This leg holds up the front left corner of a dining armchair on hard indoor floors, carrying up to 600 N downward and 27 Nm at its top. Its axis meets the seat's underside 431 mm above the floor and runs down 9° outward and 12° forward; there a 28 mm socket passes through 9 mm of bearer and ends on a flat floor 20 mm above the underside. Two level stretchers with 19 mm ends reach 7 mm past the leg's axis, one from the right at 237 mm above the floor and one from behind at 200 mm, and a bought domed glide, 19 mm across and 6 mm high with a 2 × 16 mm nail, goes under the foot; 6,000 such legs a year.

The leg is a sawn ash square with its tenon turned on the same axis, so a right-hand leg can start from the same blank. The tenon is 27.8 mm thick and 34 mm long. Its end bears on the socket's floor, and the shoulder stands clear of the bearer. At 27 Nm it bends at 13 MPa.

Below the shoulder the leg widens from a 32 mm neck to just under 49 mm, then tapers to 30 mm at the foot. The bulk sits near the top, where the bending is greatest, and still leaves 41 mm at the upper stretcher. Edges are rounded 3 mm.

The stretcher sockets stop 8 mm past the axis, 1 mm beyond the tenons. Being 37 mm apart in height, they keep 18 mm of wood between them.

The sole is cut level from front to back; the glide's dome takes up the tilt across. A 1.8 mm pilot, 17 mm deep, keeps its nail from splitting the foot.

CAD program (CadQuery, mm):

```python
"""Front left leg."""

from math import radians, tan
import cadquery as cq

EASE = 3  # radius on the leg's edges
PLAY = 0.2  # glue line, off each tenon's diameter
GLUE_ROOM, LEAD = 1, 1  # room beyond a tenon's end, and its chamfer
LEFT, RIGHT = SIDES = (-1, 1)
SEAT_H = 450
SEAT_T = 26
SEAT_CANT = 3  # lower at the back
FRONT, REAR = ENDS = ((176, -140), 9, -12), ((169, 150), 10, 15)  # (x, y) under the seat, splay, rake
LEG_W, FOOT_W, NECK_W, NECK_L, NECK_R = 49, 30, 32, 24, 45
LEG_TENON_D = 28  # on the leg's axis; it passes through the bearer and bears on its socket's floor in the seat
LEG_TENON = {FRONT: (-14, 20), REAR: (-21, 18)}  # shoulder and end, from the seat's underside
GLIDE_H = 6
GLIDE_DOME = 25
NAIL_PILOT, NAIL_PILOT_L = 1.8, 17  # grips the driven nail without splitting the foot
STRETCHER_D = 19
CROSS_Z = {FRONT: 237, REAR: 244}
SIDE_Z = 200  # side stretchers
STRETCHER_PAST = 7
REACH = 80  # a socket is cut this far from its bottom


def along(z, tilt=0):
    """A place at z on the axis, tilted about x."""
    return cq.Location((0, 0, z), (1, 0, 0), tilt)


def aim(start, toward):
    """A place at start whose z points at toward."""
    way = (toward - start).normalized()
    across = cq.Vector(1, 0, 0) if abs(way.x) < 0.9 else cq.Vector(0, 1, 0)
    return cq.Location(cq.Plane(start, across - way * across.dot(way), way))


def bore(body, sockets):
    """Cuts sockets: (place of the bottom with z toward the mouth, diameter)."""
    for place, d in sockets:
        # drawn flat, without the drill's cone
        body = body.cut(cq.Workplane(cq.Plane(place)).circle(d / 2).extrude(REACH))
    return body


SEAT = along(SEAT_H, -SEAT_CANT)


def leg_top(end, side):
    (x, y), _, _ = end
    return cq.Plane(SEAT * cq.Location((side * x, y, -SEAT_T))).origin


def leg_axis(end, side, z):
    """The point of a leg's axis at height z."""
    top, (_, splay, rake) = leg_top(end, side), end
    return top + cq.Vector(side * tan(radians(splay)), tan(radians(rake)), -1) * (top.z - z)


def leg(end, side):
    """Place (at the seat's underside, z up the leg) and length of a leg whose glide stands on the floor."""
    top, floor, (_, _, rake) = leg_top(end, side), leg_axis(end, side, 0), end
    place = aim(top, top * 2 - floor)
    sole = GLIDE_DOME - (GLIDE_DOME - GLIDE_H) * cq.Plane(place * along(0, -rake)).zDir.z
    return place, (top - leg_axis(end, side, sole)).Length


def leg_half_width(end, z):
    """On the taper, at z along the leg."""
    (_, length), (shoulder, _) = leg(end, RIGHT), LEG_TENON[end]
    return (FOOT_W + (LEG_W - FOOT_W) * (length + z) / (length + shoulder - NECK_L)) / 2


def foot(end, side):
    """The sole: level from front to back, square to the leg across."""
    (place, length), (_, _, rake) = leg(end, side), end
    return place * along(-length, -rake)


def stretcher(a, b):
    """Place (at one end) and length of a stretcher between two legs' axes."""
    length = round((b - a).Length) + 2 * STRETCHER_PAST
    return aim((a + b) * 0.5, b) * along(-length / 2), length


def cross_stretcher(end):
    return stretcher(*(leg_axis(end, side, CROSS_Z[end]) for side in SIDES))


def side_stretcher(side):
    return stretcher(*(leg_axis(end, side, SIDE_Z) for end in ENDS))


def over_end(place, length, far=True, room=GLUE_ROOM):
    """The bottom of the socket over one end of a turning."""
    return place * along(length + room, 180) if far else place * along(-room)


def leg_sockets(end, side):
    bottoms = over_end(*cross_stretcher(end), side == RIGHT), over_end(*side_stretcher(side), end == REAR)
    sockets = [*((bottom, STRETCHER_D) for bottom in bottoms), (over_end(foot(end, side), NAIL_PILOT_L, room=0), NAIL_PILOT)]
    return [(leg(end, side)[0].inverse * bottom, d) for bottom, d in sockets]


def leg_body(end):
    """A leg below its shoulder: tapered and necked in both views, with the sole cut and the edges eased."""
    (place, length), (shoulder, _) = leg(end, RIGHT), LEG_TENON[end]
    past_sole = -length - FOOT_W
    half = [(leg_half_width(end, past_sole), past_sole), (LEG_W / 2, shoulder - NECK_L), (NECK_W / 2, shoulder)]
    outline = half + [(-x, z) for x, z in reversed(half)]
    profile = cq.Sketch().polygon(outline + outline[:1]).vertices(">>Y[1]").fillet(NECK_R).reset()
    front_view, side_view = (
        cq.Workplane(view).placeSketch(profile).extrude(LEG_W, both=True) for view in ("XZ", "YZ")
    )
    below_sole = (
        cq.Workplane(cq.Plane(place.inverse * foot(end, RIGHT)))
        .rect(2 * LEG_W, 2 * LEG_W)
        .extrude(-2 * FOOT_W)
    )
    return (
        front_view.intersect(side_view)
        .cut(below_sole)
        # the edges up the leg and those around the sole
        .edges()
        .filter(lambda edge: edge.BoundingBox().zlen > 1 or edge.Center().z < -length / 2)
        .fillet(EASE)
    )


end = FRONT
side = LEFT

shoulder, top = LEG_TENON[end]
tenon = (
    cq.Workplane("XY", origin=(0, 0, shoulder))
    .circle((LEG_TENON_D - PLAY) / 2)
    .extrude(top - shoulder)
    .faces(">Z")
    .edges()
    .chamfer(LEAD)
)

result = bore(leg_body(end).union(tenon), leg_sockets(end, side))
```
